Design a hinge base for an action camera on a quadcopter's roof. Datum: frame centre, x forward; z from the roof's top; mm.

- M3 screws from above at (29, ±12) and (65.5, ±13.6), into threads below the 2 mm roof.
- The roof ends at x 69.7. It narrows to 29.6 wide about x 39 and is 34 wide at the front screws. Between them its front edge is cut back to x 59 on the centre line.
- A battery pad ends behind the mount: it reaches x 30.6 on the centre line and falls back to x 24.6 at y ±11.9.
- The camera has two 3 mm fingers, 3 mm apart, rounded at 7.5 about an M5 screw.
- Tilt is set by hand; the M5 nut, 8 across flats, must need no spanner.
- The 160 g camera loads the hinge with 13 N at full thrust, and shakes.
- Height above the roof: 20 at most.
- 1,000 a year.

I mould the mount in TPU, so that it damps the camera's shaking and gives in a crash. Two slides form the cross bore and the seats for the screw's head and nut.

The base is 2 mm thick and stays 0.3 mm inside the roof's edge, with a notch behind for the pad. Three lugs stand on it, with 3.2 mm gaps for the 3 mm fingers. The hinge axis is 10.4 mm up, 8.4 mm above the bottom of the gaps, so fingers of 7.5 mm radius swing freely. The lugs end at 16.9 mm.

Soft lugs need broad feet: the block flares from 19.6 mm wide at the top to 28.4 mm at the base. The right lug has a 10.2 mm counterbore for the head. In the left one, a hexagon 7.8 mm across flats grips the 8 mm nut and widens outward to lead it in.

CAD program (FreeCAD, mm):

```python
"""Action camera mount."""

import math

import FreeCAD as App
import Part
from FreeCAD import Vector

M3_MOULDED = 3.4
LONG_POST_AT = (29, 12)
CHEEK_X, CHEEK_Y = 65.5, 13.6  # the front screws
TOP_NOSE = [(57.3, 0, 7), (64, 8.6, 5), (69.7, 9.6, 3.4), (69.7, 17, 3.5), (47, 17, 4), (42.5, 14.8, 6), (35, 14.8, 12)]
MOUNT_BASE_T, MOUNT_LEDGE = 2, 0.3  # the roof stands out all round the base
MOUNT_OUTLINE = [*TOP_NOSE, (25, 16.6, 3.4), (25, 11.9, 2), (32.5, 0, 8)]
HINGE_X, HINGE_Z, HINGE_D, LUG_R = 49.2, 10.4, 5.2, 6.5
LUG_T, FINGER_GAP = 3, 3.2
LUG_REAR_FOOT, LUG_FRONT_FOOT = 32.5, 62.3
LUG_CROWN = (160, 8)  # angles at which the round top runs into the rear and the front sweep
LUG_HALF_TOP, LUG_HALF_FOOT, LUG_FLARE_H = 9.8, 14.2, 11
HINGE_SINK_D, HINGE_SEAT_Y = 10.2, 7.5  # on the right, for the screw's head
TRAP_AF, TRAP_SEAT_Y, TRAP_DEPTH = 7.8, 6.7, 2.6  # on the left: an ISO 4032 or DIN 1587 M5 nut, 8 across flats, is pushed in and stays
TRAP_FLARE = 3.5  # beyond that depth the hexagon widens, and leads the nut in


def mirrored(half):
    """The whole of an outline that is symmetric about the centre line."""
    half = [c for c in half if c[1] or c[2]]
    return half + [(x, -y, r) for x, y, r in reversed(half) if y]


def pair(*places):
    return [(x, side * y) for x, y in places for side in (1, -1)]


def shape(corners):
    """The face inside an outline of rounded corners."""
    points = [Vector(x, y, 0) for x, y, r in corners]
    arcs = []
    for i, (x, y, r) in enumerate(corners):
        p = points[i]
        u = (points[i - 1] - p).normalize()
        v = (points[(i + 1) % len(points)] - p).normalize()
        half_angle = u.getAngle(v) / 2
        run = r / math.tan(half_angle)
        middle = p + (u + v).normalize() * (r / math.sin(half_angle) - r)
        arcs.append((p + u * run, middle, p + v * run))
    edges = []
    for i, arc in enumerate(arcs):
        edges.append(Part.LineSegment(arcs[i - 1][2], arc[0]).toShape())
        edges.append(Part.Arc(*arc).toShape())
    return Part.Face(Part.Wire(edges))


def grown(face, by):
    return face.makeOffset2D(by).Faces[0]


def tangent_arc(start, end, tangent):
    """The arc that leaves start along the unit vector tangent and runs to end."""
    chord = end - start
    length = chord.Length
    bisector = tangent + chord * (1 / length)
    middle = start + bisector * (length / bisector.Length ** 2)
    return Part.Arc(start, middle, end).toShape()


def hexagon(y, across):
    """A hexagon round the hinge axis, with a corner at the top."""
    r = across / 2 / math.cos(math.radians(30))
    angles = [math.radians(60 * i) for i in range(6)]
    points = [Vector(HINGE_X + r * math.sin(a), y, HINGE_Z + r * math.cos(a)) for a in angles]
    return Part.makePolygon(points + points[:1])


top, reach, base = HINGE_Z + LUG_R, LUG_HALF_FOOT + 1, grown(shape(mirrored(MOUNT_OUTLINE)), -MOUNT_LEDGE)

# Lugs, from the side
rear_angle, front_angle = [math.radians(angle) for angle in LUG_CROWN]
rear, front = [Vector(HINGE_X + LUG_R * math.cos(a), -reach, HINGE_Z + LUG_R * math.sin(a))
               for a in (rear_angle, front_angle)]
rear_foot = Vector(LUG_REAR_FOOT, -reach, MOUNT_BASE_T)
front_foot = Vector(LUG_FRONT_FOOT, -reach, MOUNT_BASE_T)
side_profile = Part.Wire([
    Part.Arc(rear, Vector(HINGE_X, -reach, top), front).toShape(),
    tangent_arc(front, front_foot, Vector(math.sin(front_angle), 0, -math.cos(front_angle))),
    Part.LineSegment(front_foot, rear_foot).toShape(),
    tangent_arc(rear, rear_foot, Vector(-math.sin(rear_angle), 0, math.cos(rear_angle))),
])
lugs = Part.Face(side_profile).extrude(Vector(0, 2 * reach, 0))

# Lugs, from the front
flare_z = MOUNT_BASE_T + LUG_FLARE_H
left_top, right_top = [Vector(0, side * LUG_HALF_TOP, flare_z) for side in (1, -1)]
left_foot, right_foot = [Vector(0, side * LUG_HALF_FOOT, MOUNT_BASE_T) for side in (1, -1)]
down = Vector(0, 0, -1)
front_profile = Part.Wire([
    tangent_arc(left_top, left_foot, down),
    *Part.makePolygon([left_foot, Vector(0, LUG_HALF_FOOT, 0), Vector(0, -LUG_HALF_FOOT, 0), right_foot]).Edges,
    tangent_arc(right_top, right_foot, down),
    *Part.makePolygon([right_top, Vector(0, -LUG_HALF_TOP, top + 1), Vector(0, LUG_HALF_TOP, top + 1), left_top]).Edges,
])
lugs = lugs.common(Part.Face(front_profile).extrude(Vector(CHEEK_X, 0, 0)))

gaps = [Part.makeBox(CHEEK_X, FINGER_GAP, 2 * top + 2,
                     Vector(x - CHEEK_X / 2, y - FINGER_GAP / 2, -top - 1))
        for x, y in pair((HINGE_X, (LUG_T + FINGER_GAP) / 2))]
lugs = lugs.cut(gaps)
lugs = lugs.common(base.extrude(Vector(0, 0, top + 1)))

mount = base.extrude(Vector(0, 0, MOUNT_BASE_T)).fuse(lugs).removeSplitter()

for x, y in pair(LONG_POST_AT, (CHEEK_X, CHEEK_Y)):
    mount = mount.cut(Part.makeCylinder(M3_MOULDED / 2, top + 2, Vector(x, y, -1)))
mount = mount.cut(Part.makeCylinder(HINGE_D / 2, 2 * reach + 2, Vector(HINGE_X, -reach - 1, HINGE_Z), Vector(0, 1, 0)))
mount = mount.cut(Part.makeCylinder(HINGE_SINK_D / 2, reach, Vector(HINGE_X, -HINGE_SEAT_Y, HINGE_Z), Vector(0, -1, 0)))
trap = Part.makeLoft([
    hexagon(TRAP_SEAT_Y, TRAP_AF),
    hexagon(TRAP_SEAT_Y + TRAP_DEPTH, TRAP_AF),
    hexagon(reach, TRAP_AF + TRAP_FLARE),
], True, True)
mount = mount.cut(trap)

result = mount
Part.show(result)
```
